Two of these carry the robot's lid; 120,000 a year. All sizes are from the turning axis, with the lid shut.

- Deck: 2.5 mm thick, top 0.5 above the axis. Its slot is 10.8 wide, from 36 behind to 5 ahead, and widens to 15 between 3.3 and 7.9 ahead. Round-bottomed troughs 3.8 wide hold the axis on both sides, out to 9.3 from the slot's middle. Under them the deck is thickened, down to 3.7 below the axis. Pads of the control panel, 2 above the axis, keep the pins in.
- A fixed trim strip crosses the slot from 8.2 to 16.3 behind the axis, between 2.3 and 5.1 above it. The lid lies behind the strip and has to swing over it.
- Lid socket: 10.4 wide, from 19 to 34.2 behind, roof 2.6 above.
- A circuit board lies 22.4 below.

The lid opens 95° and must stop there by itself. A careless 5 N push at its edge, 225 from the axis, is shared by the pair. The hinge drops in from above, before the strip and the panel are glued on.

The fixed strip stands between axis and lid, so a straight arm can't swing. A gooseneck dips under the strip and carries the lid over it. The strip's far top corner is about 17.1 from the axis; the neck's inner radius is 17.6, so it passes by 0.5. The neck is 4.2 thick, and its outer radius of 21.8 stays above the board.

Two 3.5 pins, 4 long, turn in the troughs. Two pegs near the neck's end, at radius 19.7, meet the deck's underside at 95° and are the stop. They pass down through the slot's wide part.

A 3 thick tongue goes into the lid's socket with 0.2 at the sides for glue. It is the weakest section: it starts 19 from the axis, so 5 N x 206 / 2 = 515 N mm on about 10 x 2.9 gives 37 MPa. That is too near the limit of ABS, so I mould it in polycarbonate. That alone isn't enough: the push stretches the side with the corner under the tongue, where it meets the neck. In a sharp corner, with the 0.2 or so that a mould leaves there, the peak is about twice 37 MPa, and polycarbonate yields at about 60 and cracks from notches. So the corner has a radius of 1.5, which brings the peak down to about 42 MPa; the slot has room for it. The parting runs through the middle, with draft both ways.

The model, in FreeCAD:

```python
"""Lid hinge. A gooseneck on two pins, with two pegs that stop it under the deck.

The origin lies on the turning axis: x points ahead, y up and z along the axis. DECK_Z and HINGE_Z are heights above the ground.
"""

import math
import FreeCAD as App
import Part
from FreeCAD import Vector

WALL = 2.5
DRAFT = 0.75
DECK_Z = 82.5
DECK_T = WALL
HINGE_Z = 82
HINGE_T = 10
HINGE_PIN = 3.5
NECK_R = 17.6
NECK_W = 4.2
TONGUE_R = 1.5  # in the corner under the tongue, which a push on the open lid stretches
LID_OPEN = 95


def polar(r, angle, x=0, y=0):
    return x + r * math.cos(math.radians(angle)), y + r * math.sin(math.radians(angle))


def path(z, *points):
    """A closed outline of lines at height z; a pair of points is an arc through the first to the second."""
    edges, here = [], Vector(*points[0], z)
    for p in (*points[1:], points[0]):
        if isinstance(p[0], tuple):
            through, p = Vector(*p[0], z), Vector(*p[1], z)
            edges.append(Part.Arc(here, through, p).toShape())
        else:
            p = Vector(*p, z)
            edges.append(Part.LineSegment(here, p).toShape())
        here = p
    return Part.Wire(edges)


def post(x, y, root, tip, d, draft=DRAFT):
    """A drafted round post, d across at its tip."""
    high = abs(tip - root)
    return Part.makeCone(d / 2 + high * math.tan(math.radians(draft)), d / 2, high, Vector(x, y, root), Vector(0, 0, tip - root))


end, middle = 180 + LID_OPEN, NECK_R + NECK_W / 2
peg = end + math.degrees(math.asin((HINGE_Z - DECK_Z + DECK_T + HINGE_PIN / 2) / middle))


def gooseneck(z):
    """The outline at height z, drawn in by the draft."""
    inset = z * math.tan(math.radians(DRAFT))
    inner, outer = NECK_R + inset, NECK_R + NECK_W - inset

    # tongue
    x0, x1 = -34 + inset, -NECK_R - 1 - inset
    y0, y1 = -0.4 + inset, 2.6 - inset

    # upper end of the neck, on the line y = slope * x + c
    ax, ay = polar(NECK_R, 173)
    bx, by = polar(NECK_R + NECK_W, 174)
    slope = (by - ay) / (bx - ax)
    k = 1 + slope ** 2
    c = ay - slope * ax - inset * math.sqrt(k)
    x = (-slope * c - math.sqrt(inner ** 2 * k - c ** 2)) / k

    # arm from the hub to the neck
    hub, half = 2.4 - inset, 2 - inset
    at_hub = math.degrees(math.asin(half / hub))
    at_neck = math.degrees(math.asin(half / inner))

    # rounded corner under the tongue
    reach = NECK_R + NECK_W + TONGUE_R
    turn = math.degrees(math.asin((0.4 + TONGUE_R) / reach))
    corner = polar(reach, 180 + turn)

    return path(
        z,
        (x0, y1),
        (x1, y1),
        (x1, slope * x1 + c),
        (x, slope * x + c),
        (polar(inner, 225), polar(inner, end - at_neck)),
        polar(hub, end - at_hub),
        (polar(hub, end + 180), polar(hub, end + at_hub)),
        polar(inner, end + at_neck),
        (polar(inner, (end + at_neck + peg) / 2), polar(inner, peg)),
        (polar(NECK_W / 2 - inset, peg + 90, *polar(middle, peg)), polar(outer, peg)),
        (polar(outer, 225), polar(outer, 180 + turn)),
        (polar(TONGUE_R + inset, (turn + 90) / 2, *corner), (corner[0], y0)),
        (x0, y0),
    )


half_hinge = Part.makeLoft([gooseneck(0), gooseneck(HINGE_T / 2)], True, True).multiFuse([
    post(0, 0, HINGE_T / 2, HINGE_T / 2 + 4, HINGE_PIN),
    post(*polar(middle, peg), HINGE_T / 2, HINGE_T / 2 + 2, HINGE_PIN - 0.05),
])
hinge = half_hinge.fuse(half_hinge.mirror(Vector(0, 0, 0), Vector(0, 0, 1))).removeSplitter()

result = hinge
Part.show(result)
```
